Between a servo's gear and a camera's gear in a small drone runs one free wheel, which passes on the tilt at 1:1. Both neighbours are acetal, with 17 teeth of module 0.5 at 20 degrees, and stand 10.25 mm to either side of it. Along the axis, x in mm, their teeth span 15.6 to 17.0. The housing gives two plain bearings 1.65 across, split through the axis so that the wheel can be laid in: one from x 14.2 to 15.4, open at its inner end, the other from 17.3 to 19.2, where it ends blind. The tooth force is up to 3.5 N at each mesh, over less than 60 degrees of slow turning. The yearly need is 60,000.

The split bearings allow wheel and axle to be one moulding, with no pin to fit. PA6 is chosen because it runs against acetal with less wear than acetal on acetal.

From the centres, the wheel has 2 x 10.25 / 0.5 - 17 = 24 teeth and is 13 mm across the tips. It is 1.4 mm wide, in line with its neighbours.

The two tooth forces act the same way, so the axle carries about 7 N, shared by its two ends. It is 1.6 mm across, with 0.05 mm of play, and runs from x 14.3 to 19.0.

The long end meets the blind bore after 0.2 mm, before the teeth can touch the rib 0.3 mm away, so outward thrust is taken on a small radius with little friction. Inward, the wheel's side meets the wall at x 15.4 first, after 0.2 mm at most, and rubs as far out as the teeth; straight teeth give hardly any thrust, so this drag is small too. The short end lies free, and there the mould's gate can leave its stub without harm.

The model, in CadQuery:

```python
"""Tilt idler. Its axis is z, which runs the way of the housing's x; z = 0 is x 15.6."""

import math
import cadquery as cq

WALL = 1.2  # of the housing
CHEEK_X = 20.5
GAP_X = 14.2
MODULE = 0.5
IDLER_TEETH = 24
GEAR_X = 15.6
GEAR_W = 1.4
IDLER_PIN = 1.6


def polar(r, angle):
    return (r * math.cos(math.radians(angle)), r * math.sin(math.radians(angle)))


def gear_outline(teeth, phase=0.0):
    """Involute teeth at 20 degrees, round the z axis."""
    pitch, pressure = MODULE * teeth / 2, math.radians(20)
    base, tip, root = pitch * math.cos(pressure), pitch + MODULE, pitch - 1.25 * MODULE

    def involute(r):
        a = math.acos(min(base / r, 1))
        return math.tan(a) - a

    def half(r):
        return math.degrees((math.pi * MODULE / 2 - 0.03) / (2 * pitch) + involute(pitch) - involute(r))

    radii = [base + (tip - base) * k / 4 for k in range(5)]
    outline = cq.Workplane("XY").moveTo(*polar(root, phase - half(base)))
    for k in range(teeth):
        a, b = phase + 360 * k / teeth, phase + 360 * (k + 1) / teeth
        rise = [polar(r, a - half(r)) for r in radii]
        fall = [polar(r, a + half(r)) for r in radii[::-1]]
        outline = (
            outline.lineTo(*rise[0])
            .spline(rise[1:], includeCurrent=True)
            .lineTo(*fall[0])
            .spline(fall[1:], includeCurrent=True)
            .lineTo(*polar(root, a + half(base)))
        )
        if k < teeth - 1:
            outline = outline.lineTo(*polar(root, b - half(base)))
    return outline.close()


def make_tilt_idler():
    z0, z1 = GAP_X - GEAR_X + 0.1, CHEEK_X - WALL - 0.3 - GEAR_X
    pin = cq.Workplane("XY", origin=(0, 0, z0)).circle(IDLER_PIN / 2).extrude(z1 - z0)
    return gear_outline(IDLER_TEETH, 180 / IDLER_TEETH).extrude(GEAR_W).union(pin)


result = make_tilt_idler()
```
